- Inner rear wall of a gas grill's firebox: it holds the grates' rear ends and sheds fat into a pan below.
- Datum: middle of the lower edge of its fire face; x sideways, y to the rear, z up.
- End walls: inner faces at x = ±607.2 mm. Their feet turn in to x = ±574.4 and fill z = 0 to 1.2. End liners: outer faces at x = ±581.
- Two end frames support it at z = 0, from x = ±500 outward; their inner edges turn down at x = ±496.
- 62 grate rods, 6 mm thick, end at y = 50 with their undersides at z = 243.
- The pan's rear wall begins at y = 18.8, below z = 0.
- A rear panel hooks over the top from behind. Its lip fills y = 53.5 to 54.7 down to z = 245; the underside of its top is at z = 253.8.
- Rails for burners and radiants attach to the fire face at z = 112 and 150.
- Load: 275 N from the grates, 50 N from the rails.
- Flame heat, fat, detergent. 1,200 a year.

The wall must be upright where the rails sit, yet reach 50 mm back for the rods. I fold it from one 1.2 mm sheet of stainless 304, laser cut, which stands fat and washing without a coating.

It rises straight to 182 mm, then leans back to a ledge whose inner edge is at y = 38. The rods overlap that edge by 12 mm. The ledge falls 5 degrees toward the fire, so fat runs back down the wall.

Behind the ledge, a short upstand rises to 251 mm behind the panel's lip. It stops 2.8 mm under the panel's top, and the panel can hook over it.

A 20 mm foot stands on the end frames. Tabs at both ends turn along the end walls for welding.

Between the frames the wall is a beam: 325 N x 1,000 mm / 8 = 41 Nm. Its upright 182 mm alone sees about 6 MPa. The sheet itself bends more, as the rods bear up to 50 mm behind the upright: spread over the ledge, 275 N x 50 mm / 1,168 mm = 11.8 Nmm per mm, or 49 MPa in 1.2 mm sheet. That governs, and stays below the yield of 304, about 125 MPa at 400 °C.

The model, in OpenSCAD:

```openscad
// Rear wall. The fire's side is at y = 0; WALL_Y, LEDGE_Y and UPSTAND_Y count from the firebox's middle, 215 mm before it. The grates lie on the ledge, and the foot stands on the end frames.

$fn = 96;

T = 1.2;
FIT = 0.4;              // a side, where long folded pieces nest
X = 610;
SILL = 15;
END_X = X - T - FIT;

// the inner walls lean out above SHED_H, and shed fat toward the pan
WALL_Y = 215;
SHED_H = 182;
SHED_X = 584;

// the grate ledges' inner edge; they fall toward the fire
LEDGE_Y = 253;
LEDGE_H = 242;
LEDGE_FALL = 5;

// behind the panels' lips
UPSTAND_Y = 272;
UPSTAND_H = 251;

WALL_END_H = 3.5;
WALL_FOOT_X = 572;
WALL_FOOT = 20;
WALL_TAB = 20;

// Unit normal to the left of the way from a to b.
function left(a, b) = let (d = b - a) [-d.y, d.x] / norm(d);

// Points round the bend at p, each with its normal; m and n are the normals before and after it.
// The bend's radius is t inside and 2 * t outside.
function bend(p, m, n, t) =
    let (
        turn = atan2(cross(m, n), m * n),
        r = turn > 0 ? 2 * t : -t,
        centre = p + (m + n) * r / (1 + m * n),
        start = atan2(m.y, m.x),
        steps = ceil(abs(turn) * $fn / 360)
    )
    [for (i = [0 : steps])
        let (a = start + turn * i / steps, u = [cos(a), sin(a)])
        [centre - r * u, u]];

// Folded sheet seen end on: one face runs through the corners, and the metal lies to its left.
function section(corners, t = T) =
    let (
        last = len(corners) - 1,
        normals = [for (i = [0 : last - 1]) left(corners[i], corners[i + 1])],
        face = concat(
            [[corners[0], normals[0]]],
            [for (i = [1 : 1 : last - 1]) each bend(corners[i], normals[i - 1], normals[i], t)],
            [[corners[last], normals[last - 1]]]
        )
    )
    concat(
        [for (f = face) f[0]],
        [for (i = [len(face) - 1 : -1 : 0]) face[i][0] + t * face[i][1]]
    );

// That section, from start to end along z.
module fold(corners, start, end, t = T) {
    translate([0, 0, start])
        linear_extrude(height = end - start)
            polygon(section(corners, t));
}

// Stands a section drawn in y and z upright, with its length along x.
module upright() {
    rotate([90, 0, 90]) children();
}

function ledge_height(y) = LEDGE_H + (y - LEDGE_Y) * tan(LEDGE_FALL);

x = END_X - T;
back = UPSTAND_Y - WALL_Y;

union() {
    upright()
        fold([
            [back, UPSTAND_H],
            [back, ledge_height(UPSTAND_Y)],
            [LEDGE_Y - WALL_Y, LEDGE_H],
            [0, SHED_H],
            [0, SILL]
        ], -SHED_X, SHED_X);

    upright()
        fold([[0, SILL], [0, 0], [WALL_FOOT, 0]], -WALL_FOOT_X, WALL_FOOT_X);

    translate([-(x - 2 * T), 0, WALL_END_H])
        cube([2 * (x - 2 * T), T, SHED_H - 2 * T - WALL_END_H]);

    fold([[x, -WALL_TAB], [x, T], [-x, T], [-x, -WALL_TAB]], WALL_END_H + 2 * T, SHED_H - 2 * T);
}
```
